In a battery-driven shuttle, bare copper links carry 51 V behind a 63 A fuse between neighbouring devices on a steel floor, and each link needs an insulating cover against dropped tools and stray splinters. The link, 16 mm wide and 3 thick, lies on terminals 20 mm wide and 20 high, and the heads of its screws end 26.3 mm above the floor; the devices' insulated cases face each other across gaps of 36 mm at one link and 37 at the other, and the floor is 5 mm plate that can be tapped anywhere beside them. One design has to serve both places, which makes 600 a year, and it must come off for service.

The two device cases already close the ends, so the cover is a plain hood, open at both ends and below. At 35 mm long it fits both gaps, with 0.5 mm at each end in the tighter one.

Inside it is 22 wide and 27.5 high. That leaves 1 mm beside the terminals and 1.2 over the screw heads. The walls are 2 mm. That does not keep a dropped spanner from pressing the roof onto the screw heads: about 0.2 J bends it through the 1.2 mm, and a 0.2 kg spanner that falls half a metre brings 1 J. But the heads then hold the roof up, and its 2 mm of plastic insulate where they touch. A cover that has cracked must be replaced.

A 3 mm ear on each side takes an M5 screw into the floor, 19 mm from the middle and outside the walls, so the screws never come near the live parts.

For 600 a year a mould is not worthwhile. I print it from PA12 powder, which insulates, is tough and needs no supports inside the hood.

The part in CadQuery (millimetres):

```python
"""Link cover. An insulating hood over a link, its screws and terminals; the cases of the two devices close its ends."""

import cadquery as cq

CLEAR = {3: 3.4, 4: 4.5, 5: 5.5, 6: 6.6, 8: 9}
EAR_T = 3
LINK_ROOM, LINK_COVER_L, LINK_COVER_T, LINK_EAR = (22, 27.5), 35, 2, 12

LINK_COVER_SCREWS = [(0, k * (LINK_ROOM[0] / 2 + LINK_COVER_T + LINK_EAR / 2)) for k in (-1, 1)]

wide, high = LINK_ROOM
wall = wide / 2 + LINK_COVER_T
on_base = (True, True, False)

hood = (
    cq.Workplane("XY")
    .box(LINK_COVER_L, 2 * wall, high + LINK_COVER_T, centered=on_base)
    .edges("|X and >Z")
    .fillet(1 + LINK_COVER_T)
)
room = (
    cq.Workplane("XY")
    .box(LINK_COVER_L, wide, high, centered=on_base)
    .edges("|X and >Z")
    .fillet(1)
)
screw_holes = (
    cq.Workplane("XY")
    .pushPoints(LINK_COVER_SCREWS)
    .circle(CLEAR[5] / 2)
    .extrude(EAR_T)
)

# the inner corners between the ears and the hood
ear_roots = cq.selectors.BoxSelector(
    (-LINK_COVER_L, -wall - 1, EAR_T - 1), (LINK_COVER_L, wall + 1, EAR_T + 1)
)

result = (
    cq.Workplane("XY")
    .box(LINK_COVER_L, 2 * (wall + LINK_EAR), EAR_T, centered=on_base)
    .union(hood)
    .edges("|X")
    .edges(ear_roots)
    .fillet(1)
    .cut(room)
    .cut(screw_holes)
)
```
